- Carries one driven wheel's axle and encloses its reduction gears. 40 a year; mud and water.
- Datum: wheel axis at the hull's outer face; z outward, y up.
- A 4 mm back plate lies between hull and housing; its boss round the pinion, 34 mm across, stands up to z 11. The hull has M10 threads at (±71, 4) and (±55, 45), and 8 mm dowels at (±64, 24), which end at z 16.
- Axle bearings: taper roller, 35 × 62 × 18, at z 31–49 and 59–77. Shaft seal 62 × 7 at z 78–85. The axle's flange starts at z 87.
- Gear, 63 mm across, at z 12–30. Its pinion, 33 mm across, lies 45 mm above; the pinion's closed end bearing, 20 mm across, takes z 31–43.
- From z 18, the tyre leaves a 90 mm radius round the axis free; from z 39, the rim leaves 73.
- Loads: 3 kN upward at z 104; 6.3 kN between the gears.

The wheel load acts outside both bearings. About their middles, the outer one sees 3 × 64 / 28 = 6.9 kN, so its seat must reach well into the rim. I mill the housing from 6061 as a wide box with a round nose.

The box ends at z 35, 4 mm before the rim. Its bolt heads sink 11 mm, so none stands out. The nose is 78 mm across, which leaves 8 mm of wall round the bearings, and ends 2 mm short of the axle's flange. Only beside the pinion's cup is the wall thinner, 45 − 31 − 10 = 4 mm; the gears push both cups away from it. A 10 mm rib with a 55 mm bore separates the two cups.

A boss over the pinion carries its end bearing. It reaches 60 mm from the wheel axis, 13 inside the rim, and keeps 3 mm of metal over the closed cup.

One dowel sits in a round hole, the other in a slot 8.06 wide that points to it, so housings stay interchangeable. The bearing seats are bored from two sides; their alignment depends on careful re-clamping.

The part in FreeCAD (millimetres):

```python
"""Axle housing."""

import math
import FreeCAD as App
import Part
from FreeCAD import Vector

SIDES = (-1, 1)  # left, right
UP, DOWN = Vector(0, 0, 1), Vector(0, 0, -1)


def sin(degrees):
    return math.sin(math.radians(degrees))


def cos(degrees):
    return math.cos(math.radians(degrees))


def grid(xs, ys):
    return [(x, y) for x in xs for y in ys]


def above(points, z):
    """Mouths of holes in a face that looks up."""
    return [Vector(x, y, z) for x, y in points]


CLEARANCE = {3: 3.4, 4: 4.5, 5: 5.5, 6: 6.6, 8: 9, 10: 11, 12: 13}
COUNTERBORE = {3: 6.5, 4: 7.5, 5: 9.5, 6: 11, 8: 14, 10: 17.5}
BEARINGS = {"32007": (35, 62, 18)}
LEAD_IN = 0.5  # chamfer on bores, spigots and shaft ends
TIGHT = 0.04
DOWEL_SLOT = (8.06, 10)  # a piece on two dowels takes one in a hole, and the other in a slot that points to it: width and length
GEAR_MODULE, AXLE_GEAR_TEETH, AXLE_PINION_TEETH = 1.5, 40, 20  # drop gears
AXLE_GEAR_TIP = GEAR_MODULE * (AXLE_GEAR_TEETH + 2)
DROP = GEAR_MODULE * (AXLE_GEAR_TEETH + AXLE_PINION_TEETH) / 2
AXLE_BOX = [(71, 4, 13), (52, 51, 14), (-52, 51, 14), (-71, 4, 13), (-40, -25, 20), (40, -25, 20)]  # side outline, inside the tyre
BACK_T, AXLE_BOX_Z, AXLE_NOSE_D, AXLE_NOSE_Z = 4, 35, 78, 85
AXLE_BEARINGS_Z = (31, 59)
WHEEL_MOTOR_PILOT = 35
PINION_END_BEARING = (14, 20, 31, 43)
PINION_END_BOSS = (30, 46)
AXLE_DOWELS = [(-64, 24), (64, 24)]
AXLE_SLOT_DEPTH = 13
AXLE_BOLT_M, AXLE_BOLT_GRIP = 10, 24
AXLE_BOLTS = above(grid((-71, 71), (4,)) + grid((-55, 55), (45,)), 24)


def belt(circles):
    """The outline of a belt round circles (x, y, r), listed anticlockwise."""

    def on(circle, angle):
        return Vector(circle[0] + circle[2] * cos(angle), circle[1] + circle[2] * sin(angle), 0)

    pairs = list(zip(circles, circles[1:] + circles[:1]))
    normals = [math.degrees(math.atan2(b[1] - a[1], b[0] - a[0]) - math.acos((a[2] - b[2]) / math.dist(a[:2], b[:2]))) for a, b in pairs]
    edges = []
    for (a, b), arrives, leaves in zip(pairs, normals[-1:] + normals, normals):
        middle = arrives + (leaves - arrives) % 360 / 2
        edges.append(Part.Arc(on(a, arrives), on(a, middle), on(a, leaves)).toShape())
        edges.append(Part.LineSegment(on(a, leaves), on(b, leaves)).toShape())
    return Part.Face(Part.Wire(edges))


def prism(face, z0, z1, x=0, y=0):
    return face.translated(Vector(x, y, z0)).extrude(Vector(0, 0, z1 - z0))


def disc(d, z0, z1, x=0, y=0):
    return Part.makeCylinder(d / 2, z1 - z0, Vector(x, y, z0))


def seat(mouth, inward, *steps):
    """A stepped bore, (diameter, depth) from its mouth inward, with a lead-in."""
    r = steps[0][0] / 2
    bores = [Part.makeCylinder(d / 2, depth, mouth, inward) for d, depth in steps]
    return bores + [Part.makeCone(r + LEAD_IN, r, LEAD_IN, mouth, inward)]


def dowel_slot(x, y, z0, z1):
    width, length = DOWEL_SLOT
    return prism(belt([(s * (length - width) / 2, 0, width / 2) for s in SIDES]), z0, z1, x, y)


def clear(m, grip, sink, at):
    """Clearance holes, with their counterbores."""
    holes = []
    for p in at:
        holes.append(disc(COUNTERBORE[m], p.z, p.z + sink, p.x, p.y))
        holes.append(disc(CLEARANCE[m], p.z - grip - 0.6, p.z + sink, p.x, p.y))
    return holes


def make_axle_housing():
    (_, race, width), (_, cup, low, high) = BEARINGS["32007"], PINION_END_BEARING
    housing = prism(belt(AXLE_BOX), BACK_T, AXLE_BOX_Z)
    housing = housing.fuse(disc(AXLE_NOSE_D, AXLE_BOX_Z, AXLE_NOSE_Z))
    boss = belt([(0, 0, AXLE_NOSE_D / 2), (0, DROP, PINION_END_BOSS[0] / 2)])
    housing = housing.fuse(prism(boss, AXLE_BOX_Z, PINION_END_BOSS[1])).removeSplitter()

    cuts = seat(Vector(0, DROP, low), UP, (cup - TIGHT, high - low))
    cuts.append(disc(AXLE_GEAR_TIP + 4, BACK_T, AXLE_BEARINGS_Z[0]))
    cuts.append(disc(WHEEL_MOTOR_PILOT, BACK_T, AXLE_BEARINGS_Z[0], 0, DROP))
    cuts += seat(Vector(0, 0, AXLE_BEARINGS_Z[0]), UP, (race - TIGHT, width), (race - 7, 30))
    cuts += seat(Vector(0, 0, AXLE_NOSE_Z), DOWN, (race - TIGHT, AXLE_NOSE_Z - AXLE_BEARINGS_Z[1]))
    cuts += clear(AXLE_BOLT_M, AXLE_BOLT_GRIP, AXLE_BOX_Z - 24, AXLE_BOLTS)
    cuts.append(disc(8, 0, AXLE_BOX_Z, *AXLE_DOWELS[0]))
    cuts.append(dowel_slot(*AXLE_DOWELS[1], BACK_T, BACK_T + AXLE_SLOT_DEPTH))
    for tool in cuts:
        housing = housing.cut(tool)
    return housing.removeSplitter()


result = make_axle_housing()
Part.show(result)
```
